Between a golf trolley's stem and its handle console sits a hollow neck, split on the centre plane, that folds forward 80 degrees; this is its right half, 1,200 a year. From the hinge's axis: a 10 mm axle slides through sideways with a 41 mm push button on its end, sprung and travelling 8 mm; the stem's head, 50 mm across and 17.5 to this side, has flat flanks 20 mm behind and 20 mm ahead of the axis as the stops, and under the neck a shoulder 27.9 mm from the axis; the console's floor lies 106 mm up, reaches 102 out, 57 back and 26 forward, and is screwed on at 56 out, 34 behind and 9 ahead; the left half's screws arrive at 24 behind, 42 up and 10 ahead, 46 up. Leaning on the handle puts 43 N m backwards on both halves together, and a 4 mm cable passes inside.

A shell that flares from hinge to console, with bosses inside, suits injection moulding. PA6-GF30 gives it the stiffness, with walls of 3 mm at the side and rear, 2.4 along the lower edge, 2.1 in front and 1.7 round the button's well.

At the hinge a cheek 4 mm thick lies 0.5 mm off the stem's head. It guides the axle in a 10.2 mm hole and seats the button's spring. Round it a well of 41.8 mm lets the button sink.

The space swept by the head is cut out for the full 80 degrees, and its flanks are the stops. Leaning on the handle presses the shell's lower edge against the head about 21 mm below the axis. If the lock took nothing, this half would see 21.5 / 0.021 = 1 kN on some 43 mm², or 24 MPa.

Two bosses under the console are tied to the outer wall. A slide forms their holes and the top face, because they lie across the mould's opening direction.

CAD program (FreeCAD, mm):

```python
"""Right neck half."""

import math
import FreeCAD as App
import Part
from FreeCAD import Vector

SIDES = (1, -1)  # right, left
WALL = 3  # mouldings
NECK_Z = 432
NECK_FOLD = 80
HEAD_R = 25
HEAD_W = 33
HEAD_TONGUE = 40
KNUCKLE_R = 27.5
NECK = [  # z, x, rear, front, and the radii at the rear and the front
    (-68, 19, -25.5, 21, 14, 12),
    (-50, 20, -25.5, 21, 15, 12),
    (-34, 26, -30, 22, 18, 12),
    (-18, 35, -41, 25, 21, 12),
    (4, 39, -47, 27, 22, 13),
    (40, 40, -49, 26, 22, 14),
    (68, 49, -50, 25, 26, 14),
    (90, 68, -52, 24, 30, 14),
    (107, 96, -54, 23, 32, 12),
]
CAP_D = 41
CHEEK_X = 22
NECK_AXLE_D = 10
NECK_TIES, NECK_SCREWS = [(-24, 42), (10, 46)], [(s * 56, y) for s in SIDES for y in (-34, 9)]
HANDLE_Z = 571
LID = [(62, -70, 90), (150, -33, 4), (145, 20, 4), (56, 40, 250)]
CONSOLE = [  # z from HANDLE_Z, half outline; the last row is the floor that lies on the neck
    (0, [LID[0], (156, -30.5, 4), (152, 18.4, 4), LID[-1]]),
    (-15, [(58, -65, 90), (154, -29, 4), (151, 15, 4), (54, 35, 250)]),
    (-33, [(50, -57, 90), (102, -45, 4), (100, 21, 4), (48, 26, 250)]),
]
XY = App.Placement()
YZ = App.Placement(Vector(0, 0, 0), App.Rotation(Vector(1, 1, 1), 120))  # x along y, normal +x


def sin(a):
    return math.sin(math.radians(a))


def cos(a):
    return math.cos(math.radians(a))


def tan(a):
    return math.tan(math.radians(a))


def polar(r, count, start=0):
    return [(r * cos(start + 360 * k / count), r * sin(start + 360 * k / count)) for k in range(count)]


def oblong(w, h, r=0, x=0, y=0):
    return [(x + a * w / 2, y + b * h / 2, r) for a, b in ((-1, -1), (1, -1), (1, 1), (-1, 1))]


def offset(at, z):
    """A plane moved by z along its normal."""
    return at * App.Placement(Vector(0, 0, z), App.Rotation())


def outline(corners, inset=0, at=XY):
    """A closed line through corners (a, b, radius), moved in by inset."""
    points, n = [Vector(c[0], c[1], 0) for c in corners], len(corners)
    turn = math.copysign(1, sum(points[i - 1].cross(points[i]).z for i in range(n)))
    ways = [(points[(i + 1) % n] - points[i]).normalize() for i in range(n)]
    moved, backs, bends = [], [], []
    for i, corner in enumerate(corners):
        a, b, r = ways[i - 1], ways[i], corner[2] if len(corner) > 2 else 0
        bends.append(math.atan2(a.cross(b).z, a.dot(b)) * turn)
        moved.append(points[i] + Vector(-a.y - b.y, a.x + b.x, 0) * (turn * inset / (1 + a.dot(b))))
        slope = math.tan(bends[i] / 2)
        backs.append(max(r * abs(slope) - inset * slope, 0.4 * abs(slope)) if r else 0)
    room = [min(1, 0.96 * (moved[(i + 1) % n] - moved[i]).Length / (backs[i] + backs[(i + 1) % n] + 1e-9)) for i in range(n)]
    ends, edges = [], []
    for i, p in enumerate(moved):
        back = backs[i] * min(room[i - 1], room[i])
        ends.append((p + (moved[i - 1] - p).normalize() * back, p + (moved[(i + 1) % n] - p).normalize() * back))
    for i, (a, b) in enumerate(ends):
        if backs[i]:
            chord, c = (a + b) * 0.5, math.cos(bends[i] / 2)
            middle = chord + (moved[i] - chord) * (c / (1 + c))
            edges.append(Part.Arc(at.multVec(a), at.multVec(middle), at.multVec(b)).toShape())
        edges.append(Part.LineSegment(at.multVec(b), at.multVec(ends[(i + 1) % n][0])).toShape())
    return Part.Wire(edges)


def slab(corners, z0, z1, draft=0, inset=0, at=XY):
    """An outline drawn from z0 to z1 off a plane. It narrows by draft degrees."""
    near = outline(corners, inset, offset(at, z0))
    if draft:
        far = outline(corners, inset + abs(z1 - z0) * tan(draft), offset(at, z1))
        return Part.makeLoft([near, far], True, True)
    return Part.Face(near).extrude(at.Rotation.multVec(Vector(0, 0, z1 - z0)))


def rod(a, b, d, draft=0):
    """A round from a to b, d across at a. It narrows by draft degrees."""
    a, b = Vector(*a), Vector(*b)
    length = (b - a).Length
    if draft:
        return Part.makeCone(d / 2, d / 2 - length * tan(draft), length, a, b - a)
    return Part.makeCylinder(d / 2, length, a, b - a)


def pilot(a, b, screw):
    """A cored hole for a tapping screw."""
    return rod(a, b, PILOT[screw] + 0.1, 0.55)


def even(rows, count):
    """Rows at even steps, on curves that pass through the given ones and never overshoot them."""
    steps = [math.hypot(b[0] - a[0], max(abs(v - u) for u, v in zip(a[1:], b[1:]))) for a, b in zip(rows, rows[1:])]
    rates = [[(v - u) / h for u, v in zip(a, b)] for a, b, h in zip(rows, rows[1:], steps)]
    slopes = [rates[0], *([2 * p * q / (p + q) if p * q > 0 else 0 for p, q in zip(a, b)] for a, b in zip(rates, rates[1:])), rates[-1]]
    out = []
    for i in range(count):
        s, k = i * sum(steps) / (count - 1), 0
        while k < len(steps) - 1 and s > steps[k]:
            s, k = s - steps[k], k + 1
        t, h = s / steps[k], steps[k]
        out.append([(1 + 2 * t) * (1 - t) ** 2 * a + t * (1 - t) ** 2 * h * p + t * t * (3 - 2 * t) * b + t * t * (t - 1) * h * q for a, b, p, q in zip(rows[k], rows[k + 1], slopes[k], slopes[k + 1])])
    return out


PILOT = {2.9: 2.3, 3.5: 2.8, 4.2: 3.3}  # for tapping screws


def neck_skin(inset=0):
    """The right half of the neck and of the stem's head."""
    rows, wires = even(NECK, 36), []
    for k, (z, x, rear, front, rear_r, front_r) in enumerate(rows):
        a, b = rows[max(k - 1, 0)], rows[min(k + 1, len(rows) - 1)]
        side, back = (inset * math.hypot(1, (b[i] - a[i]) / (b[0] - a[0])) for i in (1, 2))
        lean, over = x * tan(2), 3 * tan(2)
        corners = [(-3, rear + back - over), (x - side, rear + back + lean, rear_r - inset), (x - side, front - 0.7 * inset - lean, front_r - inset), (-3, front - 0.7 * inset + over)]
        wires.append(outline(corners, at=offset(XY, z)))
    return Part.makeLoft(wires, True, False, False, 8)


def knuckle(r, front):
    """A side view round the neck's hinge: a line from the rear, an arc of radius r, and a line that leaves it where the radius points front degrees up."""
    rear = -110
    end = lambda a, run: (r * cos(a) - run * sin(a), r * sin(a) + run * cos(a))
    return [end(rear, -50), (*polar(r / cos((front - rear) / 2), 1, (front + rear) / 2)[0], r), end(front, 30)]


NECK_TOP = HANDLE_Z + CONSOLE[-1][0] - NECK_Z
CHEEK_IN = HEAD_W / 2 + 1.5


def neck_form(inset=0):
    """The right half."""
    side_view = [*knuckle(KNUCKLE_R, -4), (45, 60), (45, NECK_TOP + 30), (-70, NECK_TOP + 30)]
    return neck_skin(inset).common(slab(side_view, 0, 120, 0.6, 0.8 * inset, at=YZ))


def head_sweep():
    """The room that the stem's head takes as the neck folds; its two flanks are the stops."""
    d, a = HEAD_TONGUE / 2 + 0.1, NECK_FOLD
    turn = lambda y, z: (y * cos(a) - z * sin(a), y * sin(a) + z * cos(a))
    fan = slab([(0, 0), (-d, -5), (-d, -70), turn(d, -70), turn(d, -5)], -1, CHEEK_IN, at=YZ)
    return fan.fuse(rod((-1, 0, 0), (CHEEK_IN, 0, 0), 2 * (HEAD_R + 0.6), 1))


def cap_well():
    return rod((CHEEK_X, 0, 0), (60, 0, 0), CAP_D + 0.8, -0.6)


def neck_boss_cores():
    """The holes for the console's screws, and the pockets in the ribs that tie their bosses to the wall."""
    room = neck_form(WALL - 0.2)
    pockets = [slab(oblong(40, 3.8, 0, x + 25, y), NECK_TOP + 1, NECK_TOP - 10, 1).common(room) for x, y in NECK_SCREWS[:2]]
    return pockets + [pilot((x, y, NECK_TOP), (x, y, NECK_TOP - 11), 4.2) for x, y in NECK_SCREWS[:2]]


def neck_moulding():
    bosses = [slab(oblong(8.8, 14, 2, y, NECK_TOP - 6), x - 4.5, 110, -0.6, at=YZ) for x, y in NECK_SCREWS[:2]]
    ties = [rod((0, y, z), (110, y, z), 8.4, -0.6) for y, z in NECK_TIES]
    cheek = rod((CHEEK_IN, 0, 0), (60, 0, 0), CAP_D + 4.2, -0.6)
    within = neck_form(1.5)
    neck = neck_form().cut(neck_form(WALL))
    neck = neck.fuse([part.common(within) for part in (*bosses, *ties, cheek)])
    top = Part.makeBox(125, 130, 20, Vector(-5, -80, NECK_TOP))
    axle = rod((0, 0, 0), (30, 0, 0), NECK_AXLE_D + 0.2)
    neck = neck.cut([head_sweep(), cap_well(), top, axle, *neck_boss_cores()])
    neck = neck.cut([pilot((0, y, z), (35.6, y, z), 4.2) for y, z in NECK_TIES])
    return neck.removeSplitter()


result = neck_moulding()
Part.show(result)
```
